This part carries a loose pan on a balance scale, on top of a narrow yoke. Datum: the centre of the yoke's flat top; x along the beam, y along the yoke.

- The top is at least 12 mm wide and runs to y ±45, with M2.5 threads 7.5 mm deep at y ±24.5.
- A cover plate, 16 × 31 mm with 3 mm corners, centred at y 3.5, lies on the same top. It must come off while this part stays on. It will be made to this part's thickness.
- The pan weighs 0.2 kg. Its floor is flat to a radius of 79 mm; its wall is 82 mm in radius at the floor and 83 at 15 mm up; its rim, 85.5 in radius, starts almost 27 mm up. It must lift out freely but not slide off.
- 1 kg placed 50 mm off centre, in any direction, mustn't tip the pan. Greatest load: 30 N.
- Wiped damp, seen from the side. 4,000 a year.

Three arms with upturned tips hold a round pan, but the line between two arms' ends runs only 45 mm from the centre. 1 kg at 50 mm would lie outside it, with only the pan's own weight to keep it from tipping. Three short rests between the arms, reaching 60 mm out, move that line to about 58 mm.

The part is laser cut from 2 mm mild steel, its tips bent up on the brake, and painted. Two millimetres is enough to sink the M2.5 heads, so the pan lies flat.

The arms widen steadily toward the middle, which keeps the stress even: all 30 N on one tip gives about 39 MPa along the arm. They end 13 mm wide. Beside the cover's window, where only 51 mm of the width is left, the stress rises to about 63 MPa, still far below mild steel's yield of about 235 MPa.

The tips rise 15 mm above the pan's seat, below its rim, and lean out by 4°. They leave 2.4 mm round the pan, so it lifts out easily. The window is 0.5 mm longer and wider than the cover.

CAD program (CadQuery, mm):

```python
"""Cradle. Flat on z = 0, one arm along +x."""

from math import cos, radians, sin, tan
import cadquery as cq

CRADLE_M = 2.5
CLEAR, SINK = {2.5: 2.9, 4: 4.5, 5: 5.5}, {2.5: 5.6, 4: 8.8}
COVER = (16, 31, 3)
COVER_Y = 3.5
COVER_PLAY = 0.5
CRADLE_SCREW_Y = 24.5
CRADLE_W, CRADLE_R, CRADLE_TIP, CRADLE_BEND, CRADLE_ANGLE = 13, 84.5, 17, 2, 86
CRADLE_T = 2  # thick enough for countersinks
CRADLE_WEB, CRADLE_REST = 80, (60, 20)

angle = radians(CRADLE_ANGLE)
lean = (CRADLE_TIP - CRADLE_T) / tan(angle)
heel = CRADLE_R + CRADLE_T * tan(angle / 2)
arm = (
    cq.Workplane("XZ")
    .polyline([
        (0, 0),
        (heel, 0),
        (CRADLE_R + lean + CRADLE_T * sin(angle), CRADLE_TIP - CRADLE_T * cos(angle)),
        (CRADLE_R + lean, CRADLE_TIP),
        (CRADLE_R, CRADLE_T),
        (0, CRADLE_T),
    ])
    .close()
    .extrude(CRADLE_W / 2, both=True)
    .edges(cq.selectors.NearestToPointSelector((CRADLE_R, 0, CRADLE_T)))
    .fillet(CRADLE_BEND)
    .edges(cq.selectors.NearestToPointSelector((heel, 0, 0)))
    .fillet(CRADLE_BEND + CRADLE_T)
)

# the arms widen toward the middle, and rests between them keep the pan from tipping
cradle = cq.Workplane("XY").polygon(3, 2 * CRADLE_WEB).extrude(CRADLE_T)
rest = cq.Workplane("XY").center(CRADLE_REST[0] / 2, 0).slot2D(*CRADLE_REST).extrude(CRADLE_T)
for turn in (0, 120, 240):
    cradle = cradle.union(rest.rotate((0, 0, 0), (0, 0, 1), turn + 60))
    cradle = cradle.union(arm.rotate((0, 0, 0), (0, 0, 1), turn))

# window for the cover plate
window = (
    cq.Workplane("XY")
    .center(0, COVER_Y)
    .rect(COVER[0] + COVER_PLAY, COVER[1] + COVER_PLAY)
    .extrude(CRADLE_T)
    .edges("|Z")
    .fillet(COVER[2])
)
cradle = (
    cradle.cut(window)
    .copyWorkplane(cq.Workplane("XY", origin=(0, 0, CRADLE_T)))
    .pushPoints([(0, -CRADLE_SCREW_Y), (0, CRADLE_SCREW_Y)])
    .cskHole(CLEAR[CRADLE_M], SINK[CRADLE_M], 90)
)

result = cradle
```
